The right-hand strut of an ankle brace links the ankle hinge to a nylon calf cuff. Datum: the ankle axis at the strut's inner face, x to the heel, heights along the strut.

- Hinge: a pressed bush, 8 mm outside and 3 mm long, its flange on the inner face.
- Cuff: glued round the strut from about 245 mm up. Two M4 clinch nuts, for 5.4 mm holes, sit on the inner face at x = 0, heights 290 and 350 mm. There the cuff leans 2.5° outward, and the inner face lies 8.6 mm further out at the lower nut.
- A foam pad covers the inner face between the nuts.
- A heel lever lies in the strut's plane, its top edge 11 mm below the axis. The strut must swing past it from 25° toes up to 49° toes down.
- Load: 280 N along the strut and 22 N m in its plane at the cuff, every stride in part.
- Light; sweat; 40 a year.

Bending in its own plane governs, so the strut is a flat strip on edge to the load: 21 mm wide and 3 mm thick, in 6061-T6. It is laser cut and bent once, 92 mm above the axis, by the cuff's 2.5°. The long edges and the rims of the windows carry the highest stress, so they are milled afterwards to remove the metal that the beam has heated.

Three windows of 11, 13 and 13 mm lie between the nuts, on the strip's middle line, where bending stress is lowest. They save 2.9 g. Through a 13 mm window the section modulus is 168 mm³, so 22 N m gives 131 MPa at the long edges and the direct load 12 more. The window's rim sees more: the hole doubles the 81 MPa that bending gives there to 162, and the direct load brings it to about 186. 6061-T6 yields at 276, but part of the load comes at every stride, so fatigue decides: pulsing from zero, the alloy lasts to about 148 MPa, which is four fifths of the full load. The outward lean adds bending across the flat: where the cuff begins, the strut stands 6.7 mm out, so 280 N gives up to 1.9 N m, or 59 MPa on the full strip. Through a 13 mm window only 8 mm of the width is left, so there the same 1.9 N m would give about 157 MPa and, with the 186, pass the yield point. How much of this reaches the windows, inside the cuff, a sample should confirm; until it has, they should be left out, for 2.9 g.

Below 225 mm the moment falls, and the strip narrows to about 18.7 mm near the ankle. Its foot is rounded to stay within 10.3 mm of the axis, so it passes over the lever with 0.7 mm to spare.

The part in build123d (millimetres):

```python
"""Strut right. Drawn as the left strut, with x to the heel, y up and z outward from the inner face, then mirrored: in the result the heel lies at -x."""

import functools
import math
from build123d import *

def sin(angle):
    return math.sin(math.radians(angle))


def cos(angle):
    return math.cos(math.radians(angle))


def polar(radius, angle, centre=(0, 0)):
    return (centre[0] + radius * cos(angle), centre[1] + radius * sin(angle))


DOWN = (Align.CENTER, Align.CENTER, Align.MAX)
FLIP = Rot(180, 0, 0)
LEAD = 0.3  # lead-in of shafts and seats
BUSH_D = 8
STRUT_FRONT, STRUT_BACK, STRUT_T, STRUT_TOP, STRUT_END_R = -8, 13, 3, 358, 5
STRUT_SPLAY, STRUT_KNEE, STRUT_BEND_R = 2.5, 92, 16
STRUT_MID = (STRUT_FRONT + STRUT_BACK) / 2
STRUT_SCREWS = [(0, 290), (0, 350)]
STRUT_TAPER = 225  # from this height it narrows to the ankle
STRUT_FOOT = [(-6.5, -10, 6), (9, -10, 9), (12, 22, 20)]  # rounded and tapered to swing clear of the lever
STRUT_WINDOWS = [(STRUT_MID, high, across) for high, across in ((305, 11), (320, 13), (336, 13))]  # between cuff and pad
CLINCH_HOLE = 5.4


def rounded(corners):
    """A polygon of (x, y, radius) corners, counter-clockwise."""
    with BuildSketch() as sketch:
        Polygon(*[corner[:2] for corner in corners], align=None)
        for x, y, radius in corners:
            if radius:
                fillet(sketch.vertices().sort_by_distance((x, y, 0))[0], radius)
    return sketch.sketch


def led_in_hole(d, depth=None):
    Hole(d / 2, depth)
    Cone(d / 2, d / 2 + LEAD, LEAD, align=DOWN, mode=Mode.SUBTRACT)


SPLAY = Pos(0, STRUT_KNEE) * Rot(STRUT_SPLAY, 0, 0) * Pos(0, -STRUT_KNEE)


def strut_outline(top=STRUT_TOP):
    return rounded([*STRUT_FOOT, (STRUT_BACK, STRUT_TAPER, 0), (STRUT_BACK, top, STRUT_END_R), (STRUT_FRONT, top, STRUT_END_R), (STRUT_FRONT, STRUT_TAPER, 0)])


@functools.cache
def make_strut_left():
    knee, low = (STRUT_KNEE, 0), 2 * STRUT_FOOT[0][1]
    top, outer_knee = polar(STRUT_TOP - STRUT_KNEE, STRUT_SPLAY, knee), polar(STRUT_T / cos(STRUT_SPLAY / 2), 90 + STRUT_SPLAY / 2, knee)
    edge = rounded([(low, 0, 0), (*knee, STRUT_BEND_R + STRUT_T), (*top, 0), (*polar(STRUT_T, 90 + STRUT_SPLAY, top), 0), (*outer_knee, STRUT_BEND_R), (low, STRUT_T, 0)])
    with BuildPart() as strut:
        extrude(Plane.YZ.offset(STRUT_FRONT) * edge, STRUT_BACK - STRUT_FRONT, dir=(1, 0, 0))
        fillet(strut.edges().filter_by(Axis(SPLAY)).sort_by(Axis.Y)[-2:], STRUT_END_R)
        extrude(strut_outline(STRUT_TOP + 2 * STRUT_END_R), STRUT_KNEE, both=True, mode=Mode.INTERSECT)
        with BuildSketch(Plane(SPLAY)):
            with Locations(*STRUT_SCREWS):
                Circle(CLINCH_HOLE / 2)
            for x, y, across in STRUT_WINDOWS:
                with Locations((x, y)):
                    Circle(across / 2)
        extrude(amount=STRUT_T, mode=Mode.SUBTRACT)
        with Locations(FLIP):
            led_in_hole(BUSH_D, STRUT_T)
    return strut.part


left = make_strut_left()
with BuildPart() as strut:
    mirror(left, Plane.YZ)

result = strut.part
```
